A crawler's camera lift is driven by a worm under the hull's roof. This piece carries the worm's shaft and its motor. Datum: the shaft's axis, at the front of the front bearing.

- Two bearings, 10 x 22 x 6, start at 0 and 18.5 aft. A grub screw 15 aft is reached from below.
- Thrust: 480 N either way.
- Roof: 18 above. M3 screws pass up into it at ±9.3 across, 8 forward and 12.5 aft. Two 3 mm dowels hang 4 mm down at ±9.3, 3.5 aft.
- Gear sector: 8 wide, 26.8 radius, pivot 33 above and 18 forward. It dips through the roof.
- Motor plate, 26 aft: M2 screws at ±10.8 across, ±9.8 high.
- The room is 45 wide; leads need 6 on each side.
- Yearly need: 150.

I mill one block of 6061, 30 mm wide, with a bearing seat bored from each end. The leads keep 7.5 mm a side.

Between the seats the bore narrows to 19 mm, so each bearing has a 1.5 mm lip on its inner side. One lip takes thrust aft, the other thrust forward: 480 N on 97 mm² is 5 MPa.

Two of the roof screws sit ahead of the bearings, where the sector swings. There the block becomes a 5 mm plate, reaching 12 mm forward, with a 10 mm slot for the sector. The slot runs 7 mm into the block and is 5.5 mm deep, because the sector still dips 4.9 mm below the roof there.

A window from below, 25 x 9 mm, opens the middle. It reaches both the grub screw and the rear roof screws, and leaves 5 mm of roof for these to clamp.

CAD program (build123d, mm):

```python
"""Worm carrier. z runs aft along the worm, from the front bearing; x points left and y down.

So in this program UP means aft, DOWN forward, FORE up and AFT down.
"""

from build123d import *

SIDES = (1, -1)  # left, right
UP = (0, 0, 1)
DOWN = (0, 0, -1)
FORE = (0, -1, 0)
AFT = (0, 1, 0)
CUT = Mode.SUBTRACT
PITCH = {2: 0.4, 2.5: 0.45, 3: 0.5, 4: 0.7, 5: 0.8, 6: 1.0}  # ISO 261 coarse
CLEAR = {2: 2.4, 2.5: 2.9, 3: 3.4, 4: 4.5, 5: 5.5, 6: 6.6}  # ISO 273 medium
LEAD_IN = 0.4
DOWEL_SLIP = 3.02
DOWEL_DRILL = 2.8
DOWEL_IN = 4
MODULE = 1
INNER_BEARING = (10, 19, 5)
OUTER_BEARING = (12, 24, 6)
PINION_BEARING, WORM_BEARING = (6, 19, 6), (10, 22, 6)  # 626 and 6900
PRESS = 0.01
INNER_SEAT, OUTER_SEAT, PINION_SEAT, WORM_SEAT = (round(sizes[1] - PRESS, 2) for sizes in (INNER_BEARING, OUTER_BEARING, PINION_BEARING, WORM_BEARING))
HIGH_ROOF = 68
LOWER_PIVOT = (50, 83)
SECTOR_TEETH = 50
WORM_D = 16
WORM_Z = LOWER_PIVOT[1] - (SECTOR_TEETH * MODULE + WORM_D) / 2
CARRIER_FRONT = 68
CARRIER_REAR = 94
CARRIER_HALF = 15
CARRIER_EARS, CARRIER_ROOF, CARRIER_SLOT, CARRIER_WINDOW, CARRIER_BOTTOM = 56, 5, 5.5, (76, 85), 14
WORM_REAR_BEARING = 86.5
LIFT_PLATE_SCREWS = [(s * 10.8, z) for s in SIDES for z in (-9.8, 9.8)]
SLOT_HALF = 5
HOUSING_SCREWS, CARRIER_SCREWS, HOUSING_DOWELS = ([(s * 9.3, y) for s in SIDES for y in ys] for ys in ((39,), (60, 80.5), (71.5,)))


def on_y(y):
    """Sketch plane (x, z), extruding toward -y, which is up in this part."""
    return Plane.XZ.offset(-y)


def outline(corners):
    """A polygon; a third number rounds that corner."""
    if sum(a[0] * b[1] - a[1] * b[0] for a, b in zip(corners, corners[1:] + corners[:1])) < 0:
        corners = corners[::-1]
    with BuildSketch() as sketch:
        Polygon(*[c[:2] for c in corners], align=None)
        for x, y, radius in (c for c in corners if len(c) > 2 and c[2]):
            fillet(sketch.vertices().sort_by_distance((x, y, 0))[0], radius)
    return sketch.sketch


def rect(x0, x1, y0, y1, radius=0):
    return outline([(x0, y0, radius), (x1, y0, radius), (x1, y1, radius), (x0, y1, radius)])


def slot(start, end, width):
    with BuildSketch() as sketch:
        SlotArc(Edge.make_line(start, end), width)
    return sketch.sketch


def section(corners):
    """Half a turned section, (radius, station) a corner; a third number chamfers that corner."""
    points = []
    for k, corner in enumerate(corners):
        here = Vector(corner[0], 0, corner[1])
        beside = [Vector(c[0], 0, c[1]) for c in (corners[k - 1], corners[(k + 1) % len(corners)])]
        points += [here + (b - here).normalized() * corner[2] for b in beside] if len(corner) > 2 else [here]
    return Face(Wire.make_polygon(points))


def drilled(mouths, way, *steps, lead=0):
    """Holes along way; each step is (diameter, depth), lead the 90 degree countersink at the mouth."""
    corners, top = [(0, 0)], 0
    for diameter, depth in steps:
        corners += [(diameter / 2 + lead, 0), (diameter / 2, lead)] if lead and not top else [(diameter / 2, top)]
        corners, top = corners + [(diameter / 2, depth)], depth
    drill = Solid.revolve(section(corners + [(0, top)]), 360, Axis.Z)
    with Locations(*[Plane(mouth, z_dir=way) for mouth in mouths]):
        add(drill, mode=CUT)


def tapped(mouths, way, size, engaged, lead=0):
    """Blind threads: tap and drill each run a little over 1.5 pitches further."""
    run = round(1.5 * PITCH[size] + 0.06, 1)
    drilled(mouths, way, (size, engaged + run), (size - PITCH[size], engaged + 2 * run), lead=lead)


def reamed(mouths, way, diameter, engaged=DOWEL_IN):
    """Blind holes for dowels: the drill runs a little further than the reamer."""
    drilled(mouths, way, (diameter, engaged), (DOWEL_DRILL, engaged + 0.6))


length, top, bottom, ears = CARRIER_REAR - CARRIER_FRONT, WORM_Z - HIGH_ROOF, CARRIER_BOTTOM, CARRIER_EARS - CARRIER_FRONT
roof, (front, rear) = top + CARRIER_ROOF, (y - CARRIER_FRONT for y in CARRIER_WINDOW)
with BuildPart() as carrier:
    extrude(rect(-CARRIER_HALF, CARRIER_HALF, top, bottom), amount=length)
    extrude(rect(-CARRIER_HALF, CARRIER_HALF, top, roof), amount=ears)
    extrude(on_y(top + CARRIER_SLOT) * slot((0, ears - SLOT_HALF), (0, front - SLOT_HALF - 1), 2 * SLOT_HALF), amount=CARRIER_SLOT, mode=CUT)
    extrude(on_y(bottom) * rect(2.5 - CARRIER_HALF, CARRIER_HALF - 2.5, front, rear, 3.1), amount=bottom - roof, mode=CUT)
    drilled([(0, 0, 0)], UP, (WORM_SEAT, WORM_BEARING[2]), (19, length), lead=LEAD_IN)
    drilled([(0, 0, length)], DOWN, (WORM_SEAT, CARRIER_REAR - WORM_REAR_BEARING), lead=LEAD_IN)
    drilled([(x, roof, y - CARRIER_FRONT) for x, y in CARRIER_SCREWS], FORE, (CLEAR[3], CARRIER_ROOF))
    reamed([(x, top, y - CARRIER_FRONT) for x, y in HOUSING_DOWELS], AFT, DOWEL_SLIP, DOWEL_IN + 0.5)
    tapped([(x, y, length) for x, y in LIFT_PLATE_SCREWS], DOWN, 2, 3.5)

result = carrier.part
```
